Our centrifuge's lid needs its moving hinge half, which also stops the lid at 100° open. Positions are for the shut lid: y to the rear from the rotor axis, z from the lid's flat top.

**Lid:** radius 190 mm, flat outside radius 149 mm and domed within. M4 screws at radius 178 mm, straight behind and 25° to each side.

**Hinge pin:** 8 mm across, at y 204, z -11. The fixed bracket's two ears carry it; their outer faces are at x ±100.

**Stop:** the bracket's flat shelf, top face at z -22, lies below and behind the pin.

**Springs:** two legs of 2.3 mm wire press upward at (±58, 186), just behind the lid's edge.

With the lid open, someone may push it backward with 30 N at 404 mm from the pin. The part is in plain view and gets wiped with ethanol. Plan for 3,000 a year.

The leaf is its own stop. Its rear edge lies 8.8 mm behind the pin, and at 100° the upper corner of that edge lands on the bracket's shelf, so no extra part is needed.

The corner then has a lever of only 11.9 mm. A 30 N push gives 30 × 404 / 11.9 = 1,020 N there, and the same at the pin, about 510 N for each ear. On an eye that is 510 / (8 × 2.66) = 24 MPa. Ahead of the ears the 194 mm wide plate bends with 30 × 381 / (194 × 2.66² / 6) = 50 MPa. S355 of 2.66 mm carries both easily.

Laser cutting and two bends make it, and black paint protects it. The ears fold down outside the bracket's with 0.5 mm of play on each side, and their eyes are 8.1 mm. The eyes are masked for painting, as a coat of 0.06 mm on their walls would leave only 7.98 mm for the 8 mm pin. The front edge follows a 162 mm radius, so the leaf stays clear of the lid's dome. Behind the lid, its flat underside takes the spring legs.

The model, in build123d:

```python
"""Hinge leaf, in place on the shut lid. z = 0 is the bench; the lid's flat top lies at z = 222.5."""

from math import cos, radians, sin
from build123d import *

THICK = 2.66
RING_TOP = 216.5
LID_T = 6
LID_Z = RING_TOP
LID_TOP = LID_Z + LID_T
HINGE_Y = 204
HINGE_GAP = 11
HINGE_W = 200
HINGE_R = 3.5
ROD_EYE = 8.1
OPEN = 100
LEAF_W = HINGE_W + 2 * THICK + 1
HEEL = (HINGE_GAP + (HINGE_GAP + THICK) * cos(radians(OPEN))) / sin(radians(OPEN))  # meets the shelf when open
LEAF_EAR = 29
LEAF_BOLTS = [(178 * sin(radians(a)), 178 * cos(radians(a))) for a in (-25, 0, 25)]
CUT, FLIP = Mode.SUBTRACT, Rot(180, 0, 0)


def outline(corners):
    """A face from corners (x, y) or (x, y, radius)."""
    with BuildSketch() as sketch:
        Polygon(*[c[:2] for c in corners], align=None)
        for x, y, radius in (c for c in corners if len(c) > 2 and c[2]):
            fillet(sketch.vertices().sort_by_distance((x, y, 0))[0], radius)
    return sketch.sketch


def ear(width, height, t, r, corner, holes=()):
    """A bend and its leg: the outer face lies on y = 0 and rises from z = 0; the flat joins at y = t + r."""
    with BuildPart() as leg:
        with BuildSketch(Plane.YZ):
            with Locations((t + r, t + r)):
                Circle(t + r)
                Circle(r, mode=CUT)
            Rectangle(t + r, t + r, align=Align.MIN, mode=Mode.INTERSECT)
            with Locations((0, t + r)):
                Rectangle(t, height - t - r, align=Align.MIN)
        extrude(amount=width / 2, both=True)
        fillet(leg.edges().filter_by(Axis.Y).group_by(Axis.Z)[-1], corner)
        for x, z, d in holes:
            with Locations(Location((x, 0, z), (90, 0, 0))):
                Cylinder(d / 2, 2 * t, mode=CUT)
    return leg.part


half, eye, ahead = LEAF_W / 2 - THICK - HINGE_R, HINGE_GAP + THICK, LEAF_EAR / 2 - HEEL
with BuildPart() as leaf:
    with BuildSketch(Plane.XY.offset(LID_TOP)) as plan:
        add(outline([(-78, 130), (78, 130), (half, 180, 10), (half, HINGE_Y + HEEL), (-half, HINGE_Y + HEEL), (-half, 180, 10)]))
        Circle(162, mode=CUT)
        fillet(plan.vertices().group_by(Axis.Y)[0], 6)
        with Locations(*LEAF_BOLTS):
            Circle(2.25, mode=CUT)
    extrude(amount=THICK)
    for side in (1, -1):
        with Locations(Pos(0, HINGE_Y - ahead, LID_TOP + THICK) * Rot(0, 0, 90 * side) * Pos(0, LEAF_W / 2) * FLIP):
            add(ear(LEAF_EAR, eye + 8.5, THICK, HINGE_R, 8, [(side * ahead, eye, ROD_EYE)]))

result = leaf.part
```
